- If a robot's elbow overruns its range, this piece must bring the arm to rest. It may be replaced after each crash.
- Datum: its own axis, which is tangential to the elbow axis at a radius of 202.5 mm.
- One end stands on a flat steel face with an M6 thread, 9 mm deep, on the datum.
- The other end is struck by a cast aluminium lug. Its face reaches 18 mm inward and 26 mm outward of the datum. Along the elbow axis it ends 14 mm from the datum on one side. It lies on a radius of the elbow, so it meets this piece 13° out of square, inner edge first.
- Energy: 1.0 kJ, with drive power off, while the arm's weight goes on pushing with 4.4 kNm.
- The force should be steady, and no higher than needed, to spare the lug.
- 120 a year, plus spares.

A spring would throw the arm back, and rubber for 1 kJ would be too big for the lug. A thin steel cup folds up at a nearly steady force and stays folded.

It is Ø28 × 90 mm, so the lug covers it with 4 mm to spare inward, and with none on the side where the lug ends. A 3 mm wall has a section of π × 25 × 3 = 236 mm². At roughly 310 N/mm² it folds at about 73 kN, which is 14.8 kNm at this radius. After the weight's share, 10.4 kNm remain: 1.0 kJ needs 0.096 rad, or 19 mm of folding under a square push. As the lug comes in aslant, the force rises only over the first 6 mm. That costs 14.8 kNm × 0.015 rad = 0.22 kJ, so 0.117 rad or 24 mm must fold. About 55 mm should be available. A thicker wall would only load the lug more.

The force depends on the steel, so the bar is normalised S235, and a sample of each batch is to be crushed. The press plate must come in 13° aslant, as the lug does: such a push may bend the cup over at a much lower force, and then the sum above fails. If it bends, the lug's face must be turned 10° from the radius, toward square with the cup's end, before the stop is used; it then stays within 4° of square. The cup is sawn and drilled out. Its 5 mm floor has a Ø6.6 hole for one M6 × 12 screw, put in through the open end.

The model, in CadQuery:

```python
"""A3 stop buffer."""

import cadquery as cq

CLEAR = {3: 3.4, 4: 4.5, 5: 5.5, 6: 6.6, 8: 9, 10: 11, 12: 13.5, 16: 17.5, 20: 22, 24: 26}  # ISO 273 medium
STOP_BUFFER = (28, 90)
STOP_WALL = 3
STOP_FLOOR = 5

d, length = STOP_BUFFER

result = (
    cq.Workplane("XY")
    .circle(d / 2)
    .extrude(length)
    .faces(">Z")
    .workplane()
    .cboreHole(CLEAR[6], d - 2 * STOP_WALL, length - STOP_FLOOR)
)
```
